A milling spindle has to sit at 45° on the end of a robot's wrist. The part we need stands on a Ø160 aluminium face and carries the spindle's bed, a plate of 250 x 144 mm. From the centre of that round face, the bed's plane passes 149 mm away, inclined at 45°, and the bed's middle lies 63 mm toward the spindle's rear. An air valve of 0.9 kg, with a base of 104 x 68 mm held by three M6 screws at corners of a 62 x 40 mm rectangle, also goes on it, on the side toward the cutter. The cutter's tip is about 300 mm from the round face's centre and is pushed with up to 830 N in any direction; the spindle weighs 21 kg. The head is taken off for other tools and must return to the same place. Expect 2,000 a year and plenty of chips.

Cutting bends the foot with 830 × 0.3 = 250 N·m, which is modest, so stiffness and low weight lead. I sand cast it in A356.

The body is an 80 mm wide block whose outline runs from foot to bed. A pocket in each flank leaves a 20 mm web with full-width edges round it, so metal stays where it stiffens. A round hole goes through beside the pockets.

The foot is a Ø160 disc, 18 to 20 mm thick and spot-faced to 16 mm under its bolts. Its four M10 bolts stand in pairs on either side of the body, where a key reaches them. Across the 125 mm between the pairs, 250 N·m from a sideways push adds only about 1 kN to each bolt. A push in the plane of the spindle and the foot's axis finds just the 26.6 mm within each pair: 250 / 0.0266 / 2 = 4.7 kN a bolt at most, still far below the 25 kN or more with which a tightened M10 clamps. Two Ø10 dowels 72 mm apart bring the head back to its place.

The bed's face has four M10 threads, 140 x 44 mm apart. A sloping pad toward the cutter takes the valve on three M6 screws. The casting is tumbled and left bare.

The model, in build123d:

```python
"""Spindle bracket.

X runs along the spindle toward the cutter, Y square to the bed and toward it, and Z across the body.
The origin lies 32 behind the round face, whose centre is at (22.6, 22.6, 0).
"""

import math
from collections import namedtuple
from functools import cache
from build123d import *

STOCK = 4  # left on castings for machining
DRAFT = 1.5
LEAD = 0.8  # lead-in chamfer
Screw = namedtuple("Screw", "pitch core clear head key sink")
METRIC = {3: Screw(0.5, 2.5, 3.4, 5.5, 2.5, 6.5), 4: Screw(0.7, 3.3, 4.5, 7, 3, 8), 5: Screw(0.8, 4.2, 5.5, 8.5, 4, 10), 6: Screw(1, 5, 6.6, 10, 5, 11), 8: Screw(1.25, 6.8, 9, 13, 6, 15),
          10: Screw(1.5, 8.5, 11, 16, 8, 18), 12: Screw(1.75, 10.2, 13.5, 18, 10, 20), 16: Screw(2, 14, 17.5, 24, 14, 26), 20: Screw(2.5, 17.5, 22, 30, 17, 33), 24: Screw(3, 21, 25, 36, 19, 40)}
PLAIN_WASHER = {10: (10.5, 20, 2), 12: (13, 24, 2.5)}  # ISO 7089
Bolts = namedtuple("Bolts", "m length grip spots")  # the heads bear at grip above the joint face
Cut = namedtuple("Cut", "kind name on d depth spots above cored")  # a machined feature, from above its plane to depth below it
CENTRE = ((0, 0),)
WAYS = {"+X": (1, 0, 0), "-X": (-1, 0, 0), "+Y": (0, 1, 0), "-Y": (0, -1, 0), "+Z": (0, 0, 1), "-Z": (0, 0, -1)}


def facing(way, x=0, y=0, z=0):
    """The plane through a point that looks along an axis; its x runs along X, or along Y if it looks along X."""
    return Plane((x, y, z), x_dir=WAYS["+Y" if "X" in way else "+X"], z_dir=WAYS[way])


def flipped(on):
    return Plane(on.origin, x_dir=on.x_dir, z_dir=-on.z_dir)


def moved(place, on):
    return Plane(place * on.location)


def spun(on, angle):
    return Plane(on.location * Rot(0, 0, angle))


def polar(radius, angle):
    return radius * math.cos(math.radians(angle)), radius * math.sin(math.radians(angle))


def corners_of(w, h, corner=0, x=0, y=0):
    return [(x + i * w / 2, y + j * h / 2, corner)[:3 if corner else 2] for i, j in ((-1, -1), (1, -1), (1, 1), (-1, 1))]


def faced(name, on, d, cored=0, above=STOCK + 2):
    """An open face: round, or (length, width)."""
    return [Cut("face", name, on, d, 0, CENTRE, above, cored)]


def recess(name, on, d, depth, cored=0, above=0, spots=CENTRE):
    return [Cut("recess", name, on, d, depth, spots, above, cored)]


def drilled(name, on, spots, d, depth):
    return [Cut("drill", name, on, d, depth, spots, 0, 0)]


def reamed(name, on, spots, d, depth):
    return [Cut("ream", name, on, d, depth, spots, 0, 0)]


def threaded(name, on, spots, m, depth):
    return [Cut("tap", name, on, m, depth, spots, 0, 0)]


def tapped(name, on, bolts):
    """The threads under a joint face."""
    return threaded(name, on, bolts.spots, bolts.m, math.ceil(bolts.length - bolts.grip + 2 * METRIC[bolts.m].pitch))


GROOVE_W = 4
DOWEL = 10
FLANGE_D = 160
MOUNT_ANGLE = 45
SPACER_T = 32
BRACKET_FOOT_T = 16
FOOT_ON, FOOT_DOWELS = moved(Rot(0, 0, MOUNT_ANGLE), facing("+X", SPACER_T)), [(-36, 0), (36, 0)]
FOOT_BOLTS = Bolts(10, 35, BRACKET_FOOT_T + PLAIN_WASHER[10][2], [polar(64, a) for a in (78, 102, 258, 282)])
BED_Y = 172
BRACKET_W = 80
VALVE_ANGLE = -33
VALVE_ON, VALVE_BOLTS = moved(Pos(112, 80, 0) * Rot(0, 0, VALVE_ANGLE), facing("+Y")), Bolts(6, 35, 24, [(-36, 20), (26, 20), (26, -20)])
BRACKET = [(-22, 74), (74, -22), (96, -4, -14), (106, 24, -20), (164, 49, -7), (72, 109, -10), (72, BED_Y + STOCK), (-110, BED_Y + STOCK), (-110, BED_Y - 26, -10), (-36, 134, -36)]
BRACKET_EYE, BRACKET_EYE_D = (86, 60), 36
BRACKET_POCKET, BRACKET_WEB = [(-2, 82, -10), (48, 32, -8), (52, 142, -10), (-24, 142, -10)], 20
BED_ON = facing("+Y", -40, BED_Y)
BED_BOLTS = Bolts(10, 25, 5, corners_of(140, 44, 0, 20))
VALVE_W = 104
VALVE_X = 8
BRACKET_CUTS = [*faced("bed face", moved(Pos(20, 0, 0), BED_ON), (200, 90), above=8), *tapped("bed bolts", BED_ON, BED_BOLTS)]
FOOT_CUTS = [*faced("foot", flipped(FOOT_ON), 170, above=8), *recess("bolt seats", FOOT_ON.offset(BRACKET_FOOT_T), 22, 0, above=STOCK, spots=FOOT_BOLTS.spots),
             *drilled("foot bolts", flipped(FOOT_ON), FOOT_BOLTS.spots, METRIC[FOOT_BOLTS.m].clear, BRACKET_FOOT_T), *reamed("dowels", flipped(FOOT_ON), FOOT_DOWELS, DOWEL, 12)]
VALVE_CUTS = [*faced("valve face", moved(VALVE_ON.location, spun(facing("+Z", VALVE_X), 90)), (90, VALVE_W + 4)), *tapped("valve screws", VALVE_ON, VALVE_BOLTS)]


def chamfered(corners):
    """An outline with its chamfers worked out as corners."""
    out = []
    for before, corner, after in zip([corners[-1], *corners], corners, [*corners[1:], corners[0]]):
        if len(corner) > 2 and corner[2] > 0:
            here = Vector(*corner[:2])
            out += [tuple(here + (Vector(*other[:2]) - here).normalized() * corner[2])[:2] for other in (before, after)]
        else:
            out.append(corner)
    return out


def outline(corners, on=Plane.XY):
    corners = chamfered(corners)
    if sum(a[0] * b[1] - a[1] * b[0] for a, b in zip(corners, corners[1:] + corners[:1])) < 0:
        corners = corners[::-1]
    with BuildSketch(on) as sketch:
        Polygon(*[corner[:2] for corner in corners], align=None)
        for x, y, radius in (corner for corner in corners if len(corner) > 2):
            fillet(sketch.vertices().sort_by_distance((x, y, 0))[0], -radius)
    return sketch.sketch


def discs(d, on=Plane.XY, spots=CENTRE):
    with BuildSketch(on) as sketch:
        with Locations(*spots):
            Circle(d / 2)
    return sketch.sketch


def turned(corners, on=Plane.XY, mode=Mode.ADD):
    """Revolves an outline of (radius, height) corners about the plane's normal."""
    return revolve(outline(corners, Plane(on.origin, x_dir=on.x_dir, z_dir=-on.y_dir)), Axis(on.origin, on.z_dir), mode=mode)


def ring(bore, d, low, high, edge=0):
    return [(r, z, edge) if edge and r else (r, z) for r, z in ((bore / 2, low), (d / 2, low), (d / 2, high), (bore / 2, high))]


def cutters(cut):
    """The room that a machined feature takes."""
    top = cut.on.offset(cut.above)
    if isinstance(cut.d, tuple):
        yield extrude(outline(corners_of(*cut.d), top), -cut.above, mode=Mode.PRIVATE)
    elif cut.kind == "groove":
        yield turned(ring(cut.d - GROOVE_W, cut.d + GROOVE_W, -cut.depth, 0), cut.on, Mode.PRIVATE)
    elif cut.kind in ("seat", "mouth"):
        yield turned([(0, -cut.depth), (cut.d / 2, -cut.depth), (cut.d / 2, -LEAD), (cut.d / 2 + LEAD, 0), (0, 0)], cut.on, Mode.PRIVATE)
    elif cut.kind == "spigot":
        yield turned([(cut.cored / 2, 0), (cut.d / 2, 0), (cut.d / 2, cut.above), (cut.cored / 2 - LEAD, cut.above), (cut.cored / 2, cut.above - LEAD)], cut.on, Mode.PRIVATE)
    elif cut.kind == "back":
        yield turned(ring(cut.cored, cut.d, -cut.depth, 0), cut.on, Mode.PRIVATE)
    else:
        yield extrude(discs(cut.d, top, cut.spots), -cut.above - cut.depth, mode=Mode.PRIVATE)
        if cut.kind == "tap":
            yield extrude(discs(METRIC[cut.d].core, top, cut.spots), -cut.depth - 3 * METRIC[cut.d].pitch, mode=Mode.PRIVATE)


def machine(cuts):
    """Takes the faces, seats and holes of a list off the piece."""
    add([room for cut in cuts for room in cutters(cut)], mode=Mode.SUBTRACT)


@cache
def spindle_bracket_skin():
    with BuildPart() as skin:
        extrude(outline(BRACKET), BRACKET_W / 2, taper=DRAFT)
        turned([(0, 0), (BRACKET_EYE_D / 2, 0), (BRACKET_EYE_D / 2 + 2, BRACKET_W / 2), (0, BRACKET_W / 2)], facing("+Z", *BRACKET_EYE), Mode.SUBTRACT)
        extrude(outline(BRACKET_POCKET, Plane.XY.offset(BRACKET_WEB / 2)), BRACKET_W / 2, taper=-3, mode=Mode.SUBTRACT)
        fillet([edge for edge in skin.edges().filter_by(Plane.XY) if edge.center().Z > 1], 3)
        mirror(about=Plane.XY)
        foot, rim, back = extrude(discs(FLANGE_D, FOOT_ON), 30, both=True, mode=Mode.PRIVATE), FLANGE_D / 2 + 1, BRACKET_FOOT_T
        wedge = outline([(-rim, -2), (0, -4), (rim, -2), (rim, back + 2), (0, back + 4), (-rim, back + 2)], moved(FOOT_ON.location, Plane.YZ))
        add(foot & extrude(wedge, FLANGE_D, both=True, mode=Mode.PRIVATE))
    return skin.part


with BuildPart() as bracket:
    add(spindle_bracket_skin())
    machine(BRACKET_CUTS + FOOT_CUTS + VALVE_CUTS)

result = bracket.part
```
